This is the middle section of a servo case: gears run on top; motor, sensor and board hang below. Millimetres from the centre of its top face, z up. Outline 41x20.6, height 12.5. Four 2 mm screws on 36.2x15.8 pass through into the top section, whose Ø2.37 sockets, 4.5 deep and cored on narrower above, sit at (5.8,-8.2) and (-12.5,8.2); its inside is 38.8x18.4 at the seam. Bushes Ø3.6x1.2 stand on (1.3,0,-0.8) and (-6.95,0,2.7); a Ø7 hollow turns round the second. A bearing, bore 6, stands on (11.5,0,1.8) and brings 158 N sideways. Motor Ø17x13: face (-6.95,0,-1.3), pilot Ø4.5, M1.6 screws at y ±5.5; its pinion, up to z 1.7, drives a Ø13.9 wheel at (1.3,0), z 0.5 to 1.4. Sensor 11x11x4.5: face (11.5,0,-1.3), pilot Ø4.4, shaft Ø3, ear screwed at (4.2,0,-5). Board: top z -10.8, Ø1.2 holes (2,±7.1). Grommet 6x3.2: +x end, lower seam. Cover below that seam: lip 38.9x18.5, 0.8 high. Dusty; 20,000 yearly.

One moulding in PA6-GF30 puts the gears' lower seats in one piece, and the volume pays for its tool. A 1.3 mm deck separates gears from motor.

The second bush stands above the motor pinion, so a Ø6.4 tower carries it, 0.3 mm clear inside the turning hollow. A window in the tower admits the wheel's rim. The wheel cannot drop past the tower, so it slides in from the side, and the dust lip is interrupted over 14.4 mm for it.

The bearing sits on a hollow boss, through which the sensor's shaft passes. The 158 N acts 2.25 mm above its foot and bends it at about 13 MPa. Its foot is cut flat, 0.27 mm clear of the wheel.

Two 2.4 mm pegs, 0.03 mm tight in their sockets, locate the top section. Below, curved walls guide the motor, ribs key the sensor, and two posts with six-sided pegs grip the board. Walls have 0.5° draft.

CAD program (CadQuery, mm):

```python
"""Middle case. The deck carries the gears; motor, potentiometer and board lie under it.
z = 0 is the underside of the closed case; the top face, from which the brief measures, is at z = 15.5."""

import cadquery as cq
from math import radians, tan

CASE_L = 41
CASE_W = 20.6
CORNER_R = 1
SEAM_Z = 3
DECK_Z = 15.5
TOP_WALL = 1.1
MIDDLE_WALL = 1.2
COVER_WALL = 1.7
DECK = 1.3
RIB = 0.9
DRAFT, INSIDE_R, SEAM_BREAK, BREAK, LEAD_IN = 0.5, 0.4, 0.15, 0.1, 0.3
LIP, LIP_H, REBATE, LIP_PLAY = 0.8, 0.8, 0.25, 0.1  # lips that keep dust out of both seams
PEG_XS, PEG_Y = (5.8, -12.5), 8.2  # two tight pegs on the deck locate the top case and take the shear across the seam
PEG_D, PEG_H, PEG_TIP, PEG_BOSS_D = 2.4, 4.5, 0.8, 4  # they enter before the output shaft's journal, below its splined end, and the gears' pins reach their seats in the top case
PEGS = list(zip(PEG_XS, (-PEG_Y, PEG_Y)))
SLIP = 0.05  # on each side of a part that is dropped in
LIP_GAP = 14.4  # the first gear slides in through this gap in the deck's lip
SCREW_DX, SCREW_DY, POST_R = 36.2, 15.8, 2.1  # corner posts
SCREW_HOLE = 2.2
UNDER_DECK_Z = DECK_Z - DECK
# gears: module, teeth
MOTOR_PINION, FIRST_WHEEL = (0.3, 10), (0.3, 45)
SECOND_PINION, THIRD_WHEEL = (0.3, 12), (0.3, 43)
THIRD_PINION, OUTPUT_WHEEL = (0.4, 14), (0.4, 37)


def centres(pinion, wheel):
    module, teeth = pinion
    return module * (teeth + wheel[1]) / 2


OUTPUT_X = 11.5
CENTRE_X = OUTPUT_X - centres(THIRD_PINION, OUTPUT_WHEEL)
SECOND_X = CENTRE_X - centres(SECOND_PINION, THIRD_WHEEL)
MOTOR_X = CENTRE_X - centres(MOTOR_PINION, FIRST_WHEEL)
BUSH_D, BUSH_L, BUSH_PROUD, BUSH_BOSS_D = 3.6, 1.2, 0.1, 5.8
DECK_BUSH_Z, TOWER_BUSH_Z = DECK_Z - 0.8, DECK_Z + 2.7
TOWER_D, WINDOW_Z, WINDOW_FROM, WINDOW_TO = 6.4, DECK_Z + 2, 1.1, 3.7  # tower over the motor pinion
BEARING_BORE = 6
LOWER_BEARING_Z = DECK_Z + 1.8
BEARING_FIT = 0.01
SEAT_PRESS = 0.03  # bushes and pegs into nylon; the moulds are tuned to 0.02 at these seats and their centres
DECK_BOSS_D, DECK_BOSS_BORE, SPIGOT_H, FOOT_D, FOOT_H = 6.8, 3.2, 2.3, 10, 0.8  # the deck's boss under the lower bearing
MOTOR_D = 17
MOTOR_PILOT_D = 4.5
MOTOR_SCREW_DY = 11
MOTOR_SCREW_HOLE = 1.8
POCKET_PLAY, POCKET_H, POCKET_W, POCKET_TIE_DX = 0.1, 6, 11.6, 13.4
POT_W = 11
POT_H = 4.5
POT_PILOT_D = 4.4
POT_PILOT_H = 0.6
POT_EAR_X, POT_EAR_T, POT_BOSS_D, POT_RIB_H = -7.3, 0.8, 3.2, 2.5
POT_SCREW_PILOT = 1.25
POT_SCREW_PILOT_L = 4.3
BOARD_T = 0.8
LEDGE_XS, LEDGE_Y, POST_T, POST_Y = (2, 14), 8, 1.4, 6.3  # it lies against two posts and two ledges of the middle case
BOARD_HOLE_Y = 7.1
BOARD_PEG_D = 1.3
BOARD_PEG_L = 1.5
BOARD_Z = SEAM_Z + LIP_H + LIP_PLAY
NECK_R = 0.8
EXIT_W, EXIT_H = 5.7, 2.8  # smaller than the grommet's neck, which the closed case squeezes
FLANGE_T = 0.9
GROMMET_X = CASE_L / 2 - COVER_WALL


def place(part, *points):
    """The part at each of these points."""
    return cq.Workplane().pushPoints(points).eachpoint(lambda loc: part.val().moved(loc))


def hang(part, *points):
    """The part turned upside down, at each of these points."""
    return place(part.rotate((0, 0, 0), (1, 0, 0), 180), *points)


def lean(height):
    """What the draft takes off one side over this height."""
    return height * tan(radians(DRAFT))


def turned(points):
    """A round piece, from the (radius, z) corners of its half section."""
    return cq.Workplane("XZ").polyline(points).close().revolve(360, (0, 0, 0), (0, 1, 0))


def seat(diameter, depth, lead_in=BREAK, taper=0):
    """A flat-bottomed hole down from z = 0, with a chamfer at its mouth; its floor is smaller by the taper a side."""
    return turned([(0, 0), (diameter / 2 + lead_in, 0), (diameter / 2, -lead_in), (diameter / 2 - taper, -depth), (0, -depth)])


def peg(diameter, height, tip_l, tip_taper):
    """A straight peg up from z = 0, with a tapered tip."""
    return turned([(0, 0), (diameter / 2, 0), (diameter / 2, height - tip_l), (diameter / 2 - tip_taper, height), (0, height)])


def crush_peg(across_corners, height):
    """A six-sided peg for a round hole, whose corners give."""
    return (
        cq.Workplane()
        .polygon(6, across_corners)
        .extrude(height)
        .rotate((0, 0, 0), (0, 0, 1), 30)
        .intersect(peg(across_corners + BREAK, height, 2 * LEAD_IN, LEAD_IN))
    )


def drafted_round(diameter, height):
    """A round piece up from z = 0, with this diameter at its foot, narrowing upward."""
    return turned([(0, 0), (diameter / 2, 0), (diameter / 2 - lean(height), height), (0, height)])


def drafted_block(length, width, height):
    """A block up from z = 0, with this length and width at its foot, narrowing upward."""
    return (
        cq.Workplane()
        .rect(length, width)
        .workplane(offset=height)
        .rect(length - 2 * lean(height), width - 2 * lean(height))
        .loft(ruled=True)
    )


def rounded_block(length, width, height, corner_r, taper=0):
    """A block up from z = 0 with rounded corners."""
    outline = cq.Sketch().rect(length, width).vertices().fillet(corner_r)
    return cq.Workplane().placeSketch(outline).extrude(height, taper=taper)


def corner_posts(height, radius, taper=0):
    """Four rounded blocks that fill the corners, each reaching this far inward past its screw."""
    post = rounded_block(4 * radius, 4 * radius, height, radius, taper)
    x, y = SCREW_DX / 2 + radius, SCREW_DY / 2 + radius
    return place(post, (x, y, 0), (-x, y, 0), (-x, -y, 0), (x, -y, 0))


def straight_room(height, inset, post_r):
    """The inside of a case section: its outline less a wall, with a screw post filling each corner."""
    return (
        cq.Workplane()
        .rect(CASE_L - 2 * inset, CASE_W - 2 * inset)
        .extrude(height)
        .cut(corner_posts(height, post_r))
    )


def drafted_room(height, wall):
    """The inside of a case section, open below and narrowing upward."""
    posts = corner_posts(height + BREAK, POST_R + lean(height), DRAFT)
    return (
        drafted_block(CASE_L - 2 * wall, CASE_W - 2 * wall, height)
        .faces(">Z")
        .edges()
        .fillet(INSIDE_R)
        .cut(posts.rotate((0, 0, 0), (1, 0, 0), 180).translate((0, 0, height)))
    )


def pinion_room(height):
    """The bore that centres the motor and houses its pinion, open toward the first wheel."""
    return (
        cq.Workplane()
        .circle(MOTOR_PILOT_D / 2 + BEARING_FIT)
        .extrude(height)
        .pushPoints([((WINDOW_FROM + WINDOW_TO) / 2, 0)])
        .rect(WINDOW_TO - WINDOW_FROM, TOWER_D)
        .extrude(height)
    )


def grommet_notch():
    """The opening for the lead, half in the middle case and half in the cover."""
    return (
        cq.Workplane("YZ", origin=(GROMMET_X - FLANGE_T, 0, SEAM_Z))
        .rect(EXIT_W, EXIT_H)
        .extrude(2 * FLANGE_T + COVER_WALL)
        .edges("|X")
        .fillet(NECK_R)
    )


height, across, pocket_r = DECK_Z - SEAM_Z, CASE_W - MIDDLE_WALL, MOTOR_D / 2 + POCKET_PLAY
case = (
    hang(rounded_block(CASE_L, CASE_W, height, CORNER_R, DRAFT), (0, 0, DECK_Z))
    .cut(drafted_room(UNDER_DECK_Z - SEAM_Z, MIDDLE_WALL).translate((0, 0, SEAM_Z)))
    .cut(straight_room(LIP_H + BREAK, MIDDLE_WALL - REBATE, POST_R).translate((0, 0, SEAM_Z)))
)

# lip for the top case, between the corner posts, and the pegs that locate it
lip = (
    cq.Sketch()
    .rect(CASE_L - 2 * (TOP_WALL + LIP_PLAY), SCREW_DY - 2 * (POST_R + LEAD_IN))
    .rect(SCREW_DX - 2 * (POST_R + LEAD_IN), CASE_W - 2 * (TOP_WALL + LIP_PLAY))
    .rect(CASE_L - 2 * (TOP_WALL + LIP_PLAY + LIP), CASE_W - 2 * (TOP_WALL + LIP_PLAY + LIP), mode="s")
    .push([(CENTRE_X, 0)])
    .rect(LIP_GAP, CASE_W, mode="s")
    .reset()
    .push([(PEG_XS[1] - PEG_BOSS_D / 2 + LEAD_IN, PEG_Y)])
    .rect(2 * PEG_BOSS_D, PEG_BOSS_D, mode="s")
    .reset()
)
case = case.union(cq.Workplane(origin=(0, 0, DECK_Z)).placeSketch(lip).extrude(LIP_H))
case = case.faces(">Z").edges().chamfer(SEAM_BREAK)
case = case.union(place(peg(PEG_D, PEG_H, PEG_TIP, LEAD_IN), *((x, y, DECK_Z) for x, y in PEGS)))

# motor pocket: two curved walls, tied to the sides
pocket = drafted_round(2 * (pocket_r + RIB + lean(POCKET_H)), POCKET_H).intersect(
    cq.Workplane().box(2 * CASE_L, POCKET_W, POCKET_H, centered=(True, True, False))
)
tie = drafted_block(RIB + 2 * lean(POCKET_H), across, POCKET_H)
case = (
    case.union(hang(pocket, (MOTOR_X, 0, UNDER_DECK_Z)))
    .union(hang(tie, *((MOTOR_X + dx, 0, UNDER_DECK_Z) for dx in (-POCKET_TIE_DX / 2, POCKET_TIE_DX / 2))))
    .cut(
        hang(
            seat(2 * (pocket_r + lean(POCKET_H)), POCKET_H, 2 * BREAK, lean(POCKET_H)),
            (MOTOR_X, 0, UNDER_DECK_Z - POCKET_H),
        )
    )
)

# ribs that key the potentiometer, and the boss for its screw
rib_dx = (POT_W + 2 * POCKET_PLAY + RIB) / 2
pot_boss = rounded_block(POT_BOSS_D + 3 * BREAK, POT_BOSS_D, POT_H - POT_EAR_T, INSIDE_R, DRAFT)
case = (
    case.union(
        cq.Workplane(origin=(OUTPUT_X, 0, UNDER_DECK_Z))
        .pushPoints([(-rib_dx, 0), (rib_dx, 0)])
        .rect(RIB, across)
        .extrude(-POT_RIB_H)
    )
    .union(hang(pot_boss, (OUTPUT_X + POT_EAR_X, 0, UNDER_DECK_Z)))
    .cut(
        hang(
            seat(POT_SCREW_PILOT, POT_SCREW_PILOT_L, 2 * BREAK, lean(POT_SCREW_PILOT_L)),
            (OUTPUT_X + POT_EAR_X, 0, UNDER_DECK_Z - POT_H + POT_EAR_T),
        )
    )
)

# the board's seat: two ledges, and two posts with pegs
board_top = BOARD_Z + BOARD_T
ledge_h = UNDER_DECK_Z - board_top
for x, thickness, reach in ((LEDGE_XS[0], POST_T, POST_Y), (LEDGE_XS[1], RIB, LEDGE_Y)):
    ledge = drafted_block(thickness + 2 * lean(ledge_h), across / 2 - reach + 2 * lean(ledge_h), ledge_h)
    y = (across / 2 + reach) / 2
    case = case.union(hang(ledge, (x, -y, UNDER_DECK_Z), (x, y, UNDER_DECK_Z)))
case = case.union(
    hang(
        crush_peg(BOARD_PEG_D, BOARD_PEG_L),
        (LEDGE_XS[0], -BOARD_HOLE_Y, board_top),
        (LEDGE_XS[0], BOARD_HOLE_Y, board_top),
    )
)

# tower over the motor pinion, with a window for the first wheel, and the holes for the motor's screws
tower_top, pad_top = (z + BUSH_L - BUSH_PROUD for z in (TOWER_BUSH_Z, DECK_BUSH_Z))
case = (
    case.union(place(drafted_round(TOWER_D, tower_top - DECK_Z), (MOTOR_X, 0, DECK_Z)))
    .cut(pinion_room(WINDOW_Z - UNDER_DECK_Z).translate((MOTOR_X, 0, UNDER_DECK_Z)))
    .cut(
        cq.Workplane(origin=(MOTOR_X, 0, DECK_Z))
        .pushPoints([(0, -MOTOR_SCREW_DY / 2), (0, MOTOR_SCREW_DY / 2)])
        .circle(MOTOR_SCREW_HOLE / 2)
        .extrude(-DECK)
    )
)

# seats for the pin bushes
case = case.union(
    cq.Workplane(origin=(CENTRE_X, 0, DECK_Z)).circle(BUSH_BOSS_D / 2).extrude(pad_top - DECK_Z)
).cut(place(seat(BUSH_D - SEAT_PRESS, BUSH_L - BUSH_PROUD), (CENTRE_X, 0, pad_top), (SECOND_X, 0, tower_top)))

# boss for the lower bearing, bored for the potentiometer's shaft and pilot; its foot and shoulder are cut back for the first wheel
spigot_top = LOWER_BEARING_Z + SPIGOT_H
bore_l = spigot_top - UNDER_DECK_Z
bearing_boss = (
    cq.Workplane()
    .circle(FOOT_D / 2)
    .extrude(FOOT_H)
    .pushPoints([(0, 0)])
    .circle(DECK_BOSS_D / 2)
    .extrude(LOWER_BEARING_Z - DECK_Z)
    .cut(
        cq.Workplane()
        .moveTo(-(BEARING_BORE + FOOT_D) / 2, 0)
        .rect(FOOT_D, FOOT_D)
        .extrude(LOWER_BEARING_Z - DECK_Z)
    )
)
case = (
    case.union(bearing_boss.translate((OUTPUT_X, 0, DECK_Z)))
    .union(place(peg(BEARING_BORE - BEARING_FIT, SPIGOT_H, LEAD_IN, LEAD_IN), (OUTPUT_X, 0, LOWER_BEARING_Z)))
    .cut(place(drafted_round(DECK_BOSS_BORE + 2 * lean(bore_l), bore_l), (OUTPUT_X, 0, UNDER_DECK_Z)))
    .cut(hang(seat(POT_PILOT_D + 2 * SLIP, POT_PILOT_H + BREAK), (OUTPUT_X, 0, UNDER_DECK_Z)))
)

# screw holes and the notch for the grommet
screws = [(x, y, SEAM_Z) for x in (-SCREW_DX / 2, SCREW_DX / 2) for y in (-SCREW_DY / 2, SCREW_DY / 2)]
case = case.cut(place(drafted_round(SCREW_HOLE + 2 * lean(height), height), *screws)).cut(grommet_notch())

result = case
```
